A 3 kg camera gimbal hangs under a drone from two level 12 mm tubes, at four points, and this piece joins the tube to a small 3 mm plate with rubber balls at each point. From the tube's axis, the plate's top face is 42 mm below and is held by two M2.5 × 8 screws from underneath, 5 mm to each side; a half clamp closes over the tube with two M2.5 screws 9.6 mm to each side. The load at a 3 g landing is 22 N, acting 22 mm along the tube from the piece's middle; on that side the edge of the gimbal's moving plate is only 8 mm from the middle, and 800 pieces are needed a year for outdoor use.

The moving plate's edge decides the thickness. At 8 mm the bracket reaches 4 mm from its middle and leaves 4 mm for the rubber to move.

It is milled from 6061 plate. The upper end is 26 mm wide for the clamp screws, and the leg narrows to 17 mm. The clamp face stops 0.4 mm short of the tube's axis, so that the screws grip the tube before the halves meet.

All four threads are blind and tapped from the edges, down the middle of the thickness.

A pocket 12 × 20 mm and 4 mm deep lightens the leg, with a small window below it between the plate screws. The offset load bends the pocketed section with 0.49 N m, about 7 MPa, so little metal is needed there.

Tumbling rounds the edges before anodising.

The model, in build123d:

```python
"""Damper bracket. The origin lies on the tube's axis; y points down to the plate, and z runs along the tube from the face next to the gimbal's moving plate, away from it. RAIL_Z, PAN_Z and DAMPER_Z are heights on the drone."""

from collections import namedtuple
from build123d import *

PITCH = {2: 0.4, 2.5: 0.45, 3: 0.5, 4: 0.7, 5: 0.8}
BACK = (0, 1, 0)
FORE = (0, -1, 0)
Bore = namedtuple("Bore", "at along d depth kind blind", defaults=("drill", False))  # kind: drill, tap or ream
RUN_OUT, POINT = 2, 0.3  # pitches drilled past a blind thread; height of a drill's point per diameter


def both_sides(half):
    """An outline that is symmetric about x = 0, from its right half."""
    return half + [(-x, y) for x, y in reversed(half)]


THICK_T = 3
RAIL_Z = -128
RAIL_D = 12
CLAMP_T = 8
CLAMP_W = 26
CLAMP_SCREW = 9.6
CLAMP_GAP = 0.4
CLAMP_TAPS = [Bore((s * CLAMP_SCREW, CLAMP_GAP, CLAMP_T / 2), BACK, 2.5, 6.5, "tap", True) for s in (1, -1)]
PAN_Z = -153
BALL_H = 14
DAMPER_Z = PAN_Z - THICK_T - BALL_H  # top of the damper plates
BRACKET_H = RAIL_Z - DAMPER_Z
BRACKET_SCREW = 5
BRACKET_HOLES = CLAMP_TAPS + [Bore((s * BRACKET_SCREW, BRACKET_H, CLAMP_T / 2), FORE, 2.5, 6, "tap", True) for s in (1, -1)]


def bored(holes):
    """The room of drilled, reamed and tapped holes."""
    rooms = []
    for hole in holes:
        r, deep = hole.d / 2, hole.depth
        core = r - PITCH[hole.d] / 2 if hole.kind == "tap" else r
        floor = deep + RUN_OUT * PITCH[hole.d] if hole.kind == "tap" else deep
        wall = [(r, -0.5 if hole.kind != "tap" else 0), (r, deep)]
        if hole.blind and hole.kind == "tap":
            wall += [(core, deep), (core, floor)]
        end = (0, floor + 2 * POINT * core) if hole.blind else (0, deep)
        shape = Face(Wire.make_polygon([(x, 0, z) for x, z in [(0, wall[0][1]), *wall, end]]))
        rooms.append(Solid.revolve(shape, 360, Axis.Z).moved(Plane(hole.at, z_dir=hole.along).location))
    return rooms


with BuildPart() as bracket:
    with BuildSketch() as face:
        Polygon(*both_sides([(CLAMP_W / 2, CLAMP_GAP), (CLAMP_W / 2, 10), (8.5, 14), (8.5, BRACKET_H)]), align=None)
        fillet([v for v in face.vertices() if 5 < v.Y < 20], 4)
        Circle(RAIL_D / 2, mode=Mode.SUBTRACT)
        with Locations((0, BRACKET_H - 6)):
            RectangleRounded(4.6, 6, 2.1, mode=Mode.SUBTRACT)
    extrude(amount=CLAMP_T)
    with BuildSketch(Plane.XY.offset(CLAMP_T)):
        with Locations((0, 20)):
            RectangleRounded(12, 20, 2.5)
    extrude(amount=-4, mode=Mode.SUBTRACT)
    add(bored(BRACKET_HOLES), mode=Mode.SUBTRACT)

result = bracket.part
```
